The shaft of a small servo motor: it carries the magnet and the encoder hub, and is itself the output. Stations run rearward from the mounting face.

- Output: 4 h6, to 10 in front of the face.
- Front bearing 4 x 8 x 3, from -1.4 to 1.6; its inner ring is 5 across.
- Between 3.2 and 17.7: balance ring, magnet, balance ring, all with 4.1 bores, to be bonded with 0.02 of glue.
- A board with a 5 mm hole, at 18.25.
- Rear bearing 3 x 8 x 3, from 20.2 to 23.2.
- Encoder hub, bore 3.0, from 23.2. An M1.6 set screw presses at 31.4; the shaft must end before 33.0.

A spring pushes the front bearing rearward with 5 N. At the tip act 8 N sideways and 4 N inwards. Torque peaks at 44 mN m, and speed at 6000 rpm. Run-out goes straight into the air gap and the encoder. We make 4,000 a year.

Run-out decides how this is made. The shaft is turned from 420 stainless with stock left on, hardened, and ground between centres, so every seat shares one axis. Both ends have 60° centres for that, each with a pilot hole 0.6 across and 1.4 deep from the end face. A bare cone would run to a point 1.08 deep, where the grinding centre's tip can bottom before its flanks seat, and the shaft would then run out; the pilot goes 0.3 past that point. At the rear it leaves 0.9 of steel under the set screw.

Strength is no problem: 8 N at 10.1 from the front bearing's middle is 81 N mm, or 13 MPa in 4 mm.

The bearing seats are 4.004 and 3.004, a light press. A 4.8 collar from 1.6 to 3.2 stops the front bearing and stays inside its 5 mm inner ring; its other side stops the first balance ring. From there a 4.06 seat runs to 20.2. It leaves 0.02 of glue under the magnet, passes the board's hole, and ends as the shoulder of the rear bearing.

The tail is 2.99, so the hub slides on, and ends at 32.6. A flat 2.4 long, 1.2 from the axis, lies under the set screw and keeps its burr off the hub's bore.

The part in CadQuery (millimetres):

```python
"""Shaft."""

import math
import cadquery as cq

PILOT_L = 2.5
EDGE = 0.2
LEAD_IN = 0.3
DRILL_POINT = 118
BEARING_W = 3
BEARING_FIT = 0.004  # the shaft's seats are ground k5, which takes bearings of clearance MC5
SEAT_LIP = 0.7
WAVE_HIGH = 0.4
WAVE_AT = SEAT_LIP - PILOT_L
FRONT_BEARING_AT = WAVE_AT + WAVE_HIGH
STACK_AT = 5.2
BOND = 0.02
SHAFT_D = 4  # h6
SHAFT_OUT = 10
CENTRE_HOLE_D, CENTRE_ANGLE = 1.25, 60
CENTRE_PILOT_D, CENTRE_PILOT_DEEP = 0.6, 1.4
COLLAR_D = 4.8
JOURNAL_D = 3
SHAFT_END_AT = 32.6
MAGNET_BORE = 4.1
MAGNET_OVER = 1  # past each end of the stack, where the teeth gather its flux too
MAGNET_AT = STACK_AT - MAGNET_OVER
BALANCE_L = 1
COLLAR_AT, COLLAR_END_AT = FRONT_BEARING_AT + BEARING_W, MAGNET_AT - BALANCE_L
ROTOR_SEAT_D = MAGNET_BORE - 2 * BOND  # magnet and balance rings are bonded on it
FRONT_SEAT_D, REAR_SEAT_D = SHAFT_D + BEARING_FIT, JOURNAL_D + BEARING_FIT
HUB_SEAT_D = JOURNAL_D - 0.01  # slides into the hub
BRACKET_END_AT = 23.2
REAR_BEARING_AT = BRACKET_END_AT - BEARING_W
FLAT_Y, FLAT_L = 1.2, 2.4


def slope(angle):
    return math.tan(math.radians(angle))


def turned(points):
    """A solid of revolution about Z through points (radius, z)."""
    return cq.Workplane("XZ").polyline(points).close().revolve(360, (0, 0, 0), (0, 1, 0))


def drilled(d, deep):
    """A blind hole from z = 0 downward, with the drill's point."""
    return turned([(0, 0), (0, -deep - d / 2 / slope(DRILL_POINT / 2)), (d / 2, -deep), (d / 2, 0)])


front, front_seat, collar, seat, journal, end = (d / 2 for d in (SHAFT_D, FRONT_SEAT_D, COLLAR_D, ROTOR_SEAT_D, REAR_SEAT_D, HUB_SEAT_D))
centre, centre_deep = CENTRE_HOLE_D / 2, CENTRE_HOLE_D / 2 / slope(CENTRE_ANGLE / 2)
shaft = turned([
    (0, centre_deep - SHAFT_OUT), (centre, -SHAFT_OUT), (front - EDGE, -SHAFT_OUT), (front, EDGE - SHAFT_OUT),
    (front, FRONT_BEARING_AT), (front_seat, FRONT_BEARING_AT), (front_seat, COLLAR_AT), (collar, COLLAR_AT), (collar, COLLAR_END_AT), (seat, COLLAR_END_AT),
    (seat, REAR_BEARING_AT - EDGE), (seat - EDGE, REAR_BEARING_AT), (journal, REAR_BEARING_AT), (journal, BRACKET_END_AT), (end, BRACKET_END_AT),
    (end, SHAFT_END_AT - LEAD_IN), (end - LEAD_IN, SHAFT_END_AT), (centre, SHAFT_END_AT), (0, SHAFT_END_AT - centre_deep),
])

# pilots, so that the grinding centres seat on their flanks
pilot = drilled(CENTRE_PILOT_D, CENTRE_PILOT_DEEP)
shaft = (
    shaft
    .cut(pilot.rotate((0, 0, 0), (1, 0, 0), 180).translate((0, 0, -SHAFT_OUT)))
    .cut(pilot.translate((0, 0, SHAFT_END_AT)))
)

# flat for the hub's set screw
flat = (
    cq.Workplane("XY", origin=(0, FLAT_Y, SHAFT_END_AT - FLAT_L))
    .box(JOURNAL_D, JOURNAL_D, FLAT_L, centered=(True, False, False))
)
result = shaft.cut(flat)
```
